Four of these hold a 105 g toy quadcopter off the ground, one under each arm. They break more often than anything but propellers, and the customer replaces them. Datum: the screw hole in the belly's seat, x outward along the arm.

- The seat has a pilot hole for a 1.4 x 6 mm screw, and a socket 3.92 mm (along x) by 5.92 mm at its blind end, 6.1 mm deep, centred 6 mm outboard. The socket widens at 0.7° a side, to 4.07 by 6.07 mm at its mouth.
- Floor is 36.5 mm below the seat.
- The foot stands at least 15 mm outboard of the screw, for a stable stance.
- A landing can bring 12 N sideways at the foot. It should bend before it cracks.
- Dry use, 0 to 40 °C.
- One small screwdriver for the exchange.
- 400,000 a year, two side cores at most.

Bending rather than cracking points to polypropylene. The leg is moulded lying on its side, so that its hollows face the two mould halves; one side pin cores the screw's hole.

A tenon of 3.8 x 5.8 x 6 mm fills the socket and takes the bending, while the screw through the 2 mm flange only holds the leg in. Across the arm, 12 N x 36.5 mm on the tenon's 21 mm³ is 21 MPa.

The shin curves out to a flared foot about 22 mm outboard. Two rims joined by a 0.8 mm web keep it light. Measured level, the rims thin from about 1.7 mm at the root to 0.9 mm at the ankle, and the width falls from 6 to about 3.3 mm, so the stress stays nearly even: at mid-height, square to the slanting shin, 12 x 19 / 8.7 = 26 MPa, against a yield near 30.

CAD program (FreeCAD, mm):

```python
"""Leg. Built about its screw on the belly, with +x outward along the arm."""

import math
import FreeCAD as App
import Part
from FreeCAD import Vector

SEAM = 52  # the shells' seam above the floor
DRAFT = 0.7
LEAD_IN = 0.3
CLEAR_D = 1.7
ARM_RIBS = [(41.5, 4.2), (70, 2), (92, 1)]
LEG_AT, LEG_Z = 35.5, -15.5
LEG_WIDTH, FOOT_WIDTH, LEG_FLANGE, LEG_SPLAY, LEG_WEB, LEG_ROOT, LEG_RIMS = 6, 3.2, 2, 22, 0.8, 3, (1.7, 0.9)
TENON_AT, TENON_THICK, TENON_WIDTH, TENON_LENGTH = ARM_RIBS[0][0] - LEG_AT, 3.8, 5.8, 6  # its socket stands in the arm's first rib
LEG_LENGTH = SEAM + LEG_Z


def lean(height, angle=DRAFT):
    """What a drafted wall gains over its height."""
    return abs(height) * math.tan(math.radians(angle))


def hole(d, mouth, end, edge=LEAD_IN):
    """A cored hole with a lead-in at its mouth."""
    bore = Part.makeCylinder(d / 2, mouth - end, Vector(0, 0, end))
    lead_in = Part.makeCone(d / 2, d / 2 + edge, edge, Vector(0, 0, mouth - edge))
    return bore.fuse(lead_in)


def pad(x, y, tip, root):
    """A rib or pad between two values of x and y at its tip, which grows toward its root."""
    g = lean(root - tip)
    wedge = Part.makeWedge(min(x) - g, root, -max(y) - g, -max(y), min(x),
                           max(x) + g, tip, -min(y) + g, -min(y), max(x))
    return wedge.rotated(Vector(0, 0, 0), Vector(1, 0, 0), 90)


def both(width):
    return -width / 2, width / 2


def polyline(*points):
    """A polyline through (x, z) points."""
    return Part.makePolygon([Vector(x, 0, z) for x, z in points])


def arc(*points):
    """An arc through three (x, z) points."""
    return Part.Arc(*[Vector(x, 0, z) for x, z in points]).toShape()


foot, ankle = -LEG_LENGTH, 4 - LEG_LENGTH
shin = Part.Face(Part.Wire([
    arc((2.6, -LEG_FLANGE), (LEG_SPLAY - 8.6, foot / 2), (LEG_SPLAY - 2.6, ankle)),
    polyline((LEG_SPLAY - 2.6, ankle), (LEG_SPLAY - 3.4, foot), (LEG_SPLAY + 4.2, foot), (LEG_SPLAY + 1.4, ankle)),
    arc((LEG_SPLAY + 1.4, ankle), (LEG_SPLAY - 3, foot / 2), (TENON_AT + 4, -LEG_FLANGE)),
    polyline((TENON_AT + 4, -LEG_FLANGE), (2.6, -LEG_FLANGE)),
]))

# the pocket leaves rims that thicken toward the root
top, (root_rim, rim) = -LEG_FLANGE - LEG_ROOT, LEG_RIMS
pocket = Part.Face(Part.Wire([
    arc((LEG_SPLAY - 2.6 + rim, ankle), (LEG_SPLAY - 8.6 + (root_rim + rim) / 2, foot / 2), (4.8 + root_rim, top)),
    arc((4.8 + root_rim, top), (7.6, top + 1.4), (11.9 - root_rim, top)),
    arc((11.9 - root_rim, top), (LEG_SPLAY - 3 - (root_rim + rim) / 2, foot / 2), (LEG_SPLAY + 1.4 - rim, ankle)),
    polyline((LEG_SPLAY + 1.4 - rim, ankle), (LEG_SPLAY + 2.2, foot + rim), (LEG_SPLAY - 2, foot + rim), (LEG_SPLAY - 2.6 + rim, ankle)),
]))

leg = shin.translated(Vector(0, -LEG_WIDTH / 2, 0)).extrude(Vector(0, LEG_WIDTH, 0))
toes = [e for e in leg.Edges
        if e.BoundBox.YLength > LEG_WIDTH - 0.01 and abs(e.CenterOfMass.z - foot) < 0.01]
leg = leg.makeFillet(1.2, toes)

# it narrows toward the foot
taper = Part.Face(Part.makePolygon([
    Vector(0, -FOOT_WIDTH / 2, foot - 1),
    Vector(0, FOOT_WIDTH / 2, foot - 1),
    Vector(0, LEG_WIDTH / 2, -LEG_FLANGE),
    Vector(0, -LEG_WIDTH / 2, -LEG_FLANGE),
    Vector(0, -FOOT_WIDTH / 2, foot - 1),
]))
leg = leg.common(taper.extrude(Vector(2 * LEG_SPLAY, 0, 0)))

flange = Part.makeBox(TENON_AT + 4 + LEG_WIDTH / 2, LEG_WIDTH, LEG_FLANGE,
                      Vector(-LEG_WIDTH / 2, -LEG_WIDTH / 2, -LEG_FLANGE))
corners = [e for e in flange.Edges
           if e.BoundBox.ZLength > LEG_FLANGE - 0.01 and e.CenterOfMass.x < 0]
leg = leg.fuse(flange.makeFillet(2.5, corners)).removeSplitter()

for hand in (1, -1):
    start = Vector(0, hand * LEG_WEB / 2, 0)
    way = Vector(0, hand, 0)
    leg = leg.cut(pocket.translated(start).extrude(way * LEG_WIDTH))
    # cores the root
    leg = leg.cut(Part.makeCylinder(0.8, LEG_WIDTH, start + Vector(TENON_AT, 0, -LEG_FLANGE / 2), way))

tenon = pad((TENON_AT - TENON_THICK / 2, TENON_AT + TENON_THICK / 2), both(TENON_WIDTH), TENON_LENGTH, 0)
tenon = tenon.makeChamfer(2 * LEAD_IN, [e for e in tenon.Edges if e.BoundBox.ZMin > TENON_LENGTH - 0.01])
leg = leg.fuse(tenon)
leg = leg.cut(hole(CLEAR_D, 0, -LEG_FLANGE, 0.2)).removeSplitter()

result = leg
Part.show(result)
```
